Where the coils leave the front of the rotor core they cross the bare steel shaft. Something must keep the enamelled wire off it. From the core's front face as datum, the shaft is 18 mm in diameter and the coil ends extend 18 mm. The slots they come out of have their bottoms 15.5 mm from the axis, and the ball bearing begins at 37.5 mm. The wire is wound under tension straight onto this part, which goes on before winding; everything is then soaked in varnish. The winding works at 180 V, reaches about 115 °C and turns at 2,500 rpm. Annual quantity is 10,000.

Taut wire presses on this part and it runs at about 115 °C, so it must be stiff as well as insulating. Filament-wound glass-reinforced tube does both. It comes as stock and only needs sawing, with no mould to pay for.

The bore is 18.1 mm, a slip fit on the 18 mm shaft; the varnish later bonds it. The outside is 20 mm, which gives a wall of 0.95 mm. The slot bottoms are 15.5 mm from the axis, so 5.5 mm of depth remains under them for coil ends to cross.

The length is 22 mm. That covers the 18 mm of coil ends with 4 mm to spare, so a stray turn at the edge still lies on insulation. It also stops 15.5 mm short of the bearing.

The model, in FreeCAD:

```python
"""Front shaft insulator."""

import FreeCAD as App
import Part
from FreeCAD import Vector

ARMATURE_D = 18
INSULATOR_D, INSULATOR_PLAY, FRONT_INSULATOR_L = 20, 0.1, 22  # a tube between the end turns and the shaft

od = INSULATOR_D
bore = ARMATURE_D + INSULATOR_PLAY
length = FRONT_INSULATOR_L

part = Part.makeCylinder(od / 2, length)
part = part.cut(Part.makeCylinder(bore / 2, length))

result = part
Part.show(result)
```
